- This plate takes the bolts that hang a nacelle or a cargo pod under a drone's wing. One part serves all three pylons.
- Datum: the pylon's centre, y forward.
- It lies inside the pylon's skin, an oval 428 mm long and 84 mm wide. In a nacelle, the skin ahead of y +39 comes off for service, so nothing may be attached to it.
- Four M8 bolts enter from above at x ±11, y ±64. Nobody can reach below it with a spanner.
- A round connector for a 24 mm seat sits at the centre.
- Upright frames meet its underside at y +36 (6 mm thick) and −77 (3 mm) in a nacelle, and at ±92 (3 mm) in the pod.
- Worst load in flight: one lift rotor at full thrust, the other stopped, which tilts the nacelle with 624 N m.
- Outdoors, but behind skins. 72 a year.

The tilting moment pulls on one pair of bolts with 624 / 0.128 = 4.9 kN, so about 2.4 kN each. No nut can be held from below, so the threads are in the plate itself. Aluminium 8 mm thick gives an M8 thread one diameter of engagement. Over half the thread's cylinder that is 2400 / (π × 8 × 8 × 0.5) = 24 MPa, which 6061-T6 carries easily.

The plate fills the whole oval, 0.15 mm inside the skin, so that the load leaves through a long bonded rim as well as through the frames. In a nacelle, the front of the rim only slides into the removable skin.

Five windows take out weight. They are placed between the frames, so that every frame, in a nacelle or in the pod, meets solid metal. That is why there is a window at y −36 but none at +36. The blank is laser-cut, and the bolt holes are then drilled and tapped in a jig.

CAD program (build123d, mm):

```python
"""Hardpoint."""

import math
from build123d import *

BOND = 0.15
PYLON_CHORD = 428
PYLON_HALF = 42


def steps(first, last, count):
    return [first + (last - first) * k / count for k in range(count + 1)]


def oval(back, front, half, egg=0.0):
    """A closed streamlined outline, x across and y along; egg fills its front."""
    turns = steps(math.pi, 3 * math.pi, 16)
    return [[(half * math.cos(t) * (1 + egg * math.sin(t)), (back + front) / 2 + (front - back) / 2 * math.sin(t)) for t in turns]]


def is_closed(run):
    return math.dist(run[0], run[-1]) < 1e-6


def grown(outline, at, grow):
    """The outline at a station, moved out by a wall measured square to the surface."""
    runs = []
    for run, before, after in zip(outline(at), outline(at - 0.5), outline(at + 0.5)):
        ring = [run[-2], *run, run[1]] if is_closed(run) else [run[0], *run, run[-1]]
        points = []
        for k, (u, v) in enumerate(run):
            du, dv = ring[k + 2][0] - ring[k][0], ring[k + 2][1] - ring[k][1]
            nu, nv = dv / math.hypot(du, dv), -du / math.hypot(du, dv)
            su, sv = after[k][0] - before[k][0], after[k][1] - before[k][1]
            out = grow * math.hypot(1, su * nu + sv * nv)
            if k in (0, len(run) - 1) and not is_closed(run):  # mitred with the blunt edge
                aside = 0.7 * grow * math.copysign(math.hypot(1, su), nu)
                points.append((u + aside, v + (out - aside * nu) / nv))
            else:
                points.append((u + out * nu, v + out * nv))
        runs.append(points)
    return runs


def wire(runs, plane=Plane.XY):
    """Splines through the runs, joined by straight edges."""
    runs = [[plane.from_local_coords(p) for p in run] for run in runs]
    if (runs[0][0] - runs[0][-1]).length < 1e-6:
        return Wire([Edge.make_spline(runs[0][:-1], periodic=True, parameters=list(range(len(runs[0]))))])
    return Wire([edge for run, following in zip(runs, runs[1:] + runs[:1]) for edge in (Edge.make_spline(run, parameters=list(range(len(run)))), Edge.make_line(run[-1], following[0]))])


PYLON_BOLT = 8
PYLON_BOLT_Y = 64
PYLON_WAY = 24
PYLON_BOLTS = [(x, y) for x in (-11, 11) for y in (-PYLON_BOLT_Y, PYLON_BOLT_Y)]
HARDPOINT, HARDPOINT_WINDOWS = 8, [(-183, 32, 20), (183, 32, 20), (-129, 60, 44), (129, 60, 44), (-36, 32, 62)]  # y, length, width; the frames meet it between them


def holes(*rows):
    for u, v, d in rows:
        with Locations((u, v)):
            Circle(d / 2, mode=Mode.SUBTRACT)


with BuildPart() as plate:
    with BuildSketch():
        add(Face(wire(grown(lambda _: oval(-PYLON_CHORD / 2, PYLON_CHORD / 2, PYLON_HALF), 0, -BOND))))
        holes((0, 0, PYLON_WAY), *((x, y, PYLON_BOLT) for x, y in PYLON_BOLTS))
        for y, length, width in HARDPOINT_WINDOWS:
            with Locations((0, y)):
                RectangleRounded(width, length, 8, mode=Mode.SUBTRACT)
    extrude(amount=-HARDPOINT)

result = plate.part
```
